As vaccine is drawn from a vial, this tiny valve lets air in at about 4 kPa of vacuum and must keep liquid from running out the same way. It lives in a round room 5.7 mm across and 2.2 mm deep, measured from the flat seat at the outer end: the seat, the inner face of a cap pressed in after the valve, has a 1.6 mm air hole in its centre, and the opposite floor has a 1.3 mm port to the vial, 1.9 mm off centre, which must stay open. It touches vaccine, is boiled for 20 minutes at a time, has nothing to fasten it but the room itself, and 100,000 are used a year.

4 kPa on so small a face is only about 0.07 N, so the moving part must be a thin, soft lip. I use an umbrella of 50 Shore A silicone, which also bears boiling.

Its rim is 5.2 mm across and lies on the seat round the air hole, with 0.25 mm of gap to the wall for the air to pass. The skirt is about 0.4 mm thick and dished by 0.4 mm, so only a land 0.25 mm wide touches. Liquid presses on the skirt's back and closes it harder.

A 1.8 mm hub stands on the room's floor. The valve is 2.4 mm high when free, so the 2.2 mm room presses it by 0.2 mm and holds it without any fastening. The hub's radius of 0.9 mm stays clear of the port, which begins 1.25 mm from the centre.

It is compression moulded without undercut, with the flash at the rim's upper edge, away from the sealing land.

CAD program (build123d, mm):

```python
"""Air valve. An umbrella, drawn free: its hub stands on the room's floor, its rim presses on the cap, and liquid presses it tighter"""

from build123d import *

VENT_FLOOR = 3
VENT_SEAT = 5.2
UMBRELLA_D, UMBRELLA_T, UMBRELLA_HUB, UMBRELLA_DISH, UMBRELLA_PRESS = 5.2, 0.4, 1.8, 0.4, 0.2

r, hub, top = UMBRELLA_D / 2, UMBRELLA_HUB / 2, VENT_SEAT - VENT_FLOOR + UMBRELLA_PRESS
with BuildPart() as valve:
    with BuildSketch(Plane.XZ):
        Polygon((0, UMBRELLA_DISH), (hub, UMBRELLA_DISH), (r - 0.25, 0), (r, 0), (r, UMBRELLA_T - 0.05),
                (hub, UMBRELLA_DISH + UMBRELLA_T), (hub, top), (0, top), align=None)
    revolve(axis=Axis.Z)

result = valve.part
```
